- The fixed pole of a valve's magnet. Turning it also sets the valve's spring preload.
- Datum: its lower end, z = 0, z up.
- Sleeve: a tube 12 mm outside and 11 inside, whose top edge is at z = 4, joined gas-tight.
- Armature: ends in a 45° cone, 10.5 mm narrowing to 4.5, with its tip at z = 1.92 when shut. A 2.96 mm stem stands 0.5 mm beyond it and must meet this part after 0.38 mm of lift.
- Coil bobbin: 12.2 mm bore all round.
- Housing roof: M10 × 1 thread from z = 19.44 to 27.44; an 8 mm lock nut goes on top.
- Setting: 1 mm up and 0.25 mm down, by a key from above while the nut is loose.
- Load: 217 N upward from gas pressure.
- Dry nitrogen at 6.9 bar below. 1,500 a year.

It must carry the magnet's flux and also touch the gas, so it is turned from annealed 430, a magnetic stainless steel.

The lower end has a 45° recess, 2.8 mm deep, to match the armature. Its 4.5 mm floor is 0.38 mm above the stem's tip and so sets the lift. A 10.96 mm spigot centres the sleeve, and a 0.2 mm chamfer at its shoulder takes the weld.

The body is 12 mm, level with the tube, so the bobbin slides over both. It ends at z = 17.5, almost 2 mm below the roof, which leaves room for the 1 mm of setting.

An 8.6 mm relief lets the thread finish cleanly; 217 N there is 3.7 MPa. At 38.5 mm the core stands 3 mm out of the nut. A broached 4 mm hexagon takes the key, with a round hole 2 mm deeper for the chips.

CAD program (OpenSCAD, mm):

```openscad
// Core.

$fn = 96;

M10_FINE = [10, 1];
SLIP = 0.04;
POLE_D = 4.5;
POLE_DEPTH = 2.8;
TUBE_D = 12;
TUBE_BORE = 11;
CORE_SPIGOT = 4;
CORE_BODY = 17.5;
CORE_L = 38.5;
KEY_AF = 4;
KEY_DEPTH = 4;
RELIEF_D = 8.6;
RELIEF_W = 2;
THREAD_CHAMFER = 0.6;
WELD_CHAMFER = 0.2;
eps = 0.01;

// Revolves a half section of [diameter, z] points about z.
module turn(points) {
    rotate_extrude()
        polygon([for (p = points) [p[0] / 2, p[1]]]);
}

spigot = TUBE_BORE - SLIP;

difference() {
    turn([
        [0, POLE_DEPTH],
        [POLE_D, POLE_DEPTH],
        [POLE_D + 2 * POLE_DEPTH, 0],
        [spigot, 0],
        [spigot, CORE_SPIGOT],
        [TUBE_D - 2 * WELD_CHAMFER, CORE_SPIGOT],  // takes the weld, which is dressed flush
        [TUBE_D, CORE_SPIGOT + WELD_CHAMFER],
        [TUBE_D, CORE_BODY],
        [RELIEF_D, CORE_BODY],
        [RELIEF_D, CORE_BODY + RELIEF_W],
        [M10_FINE[0], CORE_BODY + RELIEF_W],
        [M10_FINE[0], CORE_L - THREAD_CHAMFER],
        [M10_FINE[0] - 2 * THREAD_CHAMFER, CORE_L],
        [0, CORE_L]
    ]);

    // hex key socket
    translate([0, 0, CORE_L - KEY_DEPTH])
        cylinder(r = KEY_AF / 2 / cos(30), h = KEY_DEPTH + eps, $fn = 6);
    translate([0, 0, CORE_L - KEY_DEPTH - 2])
        cylinder(r = KEY_AF / 2 + 0.05, h = KEY_DEPTH + 2 + eps);
}
```
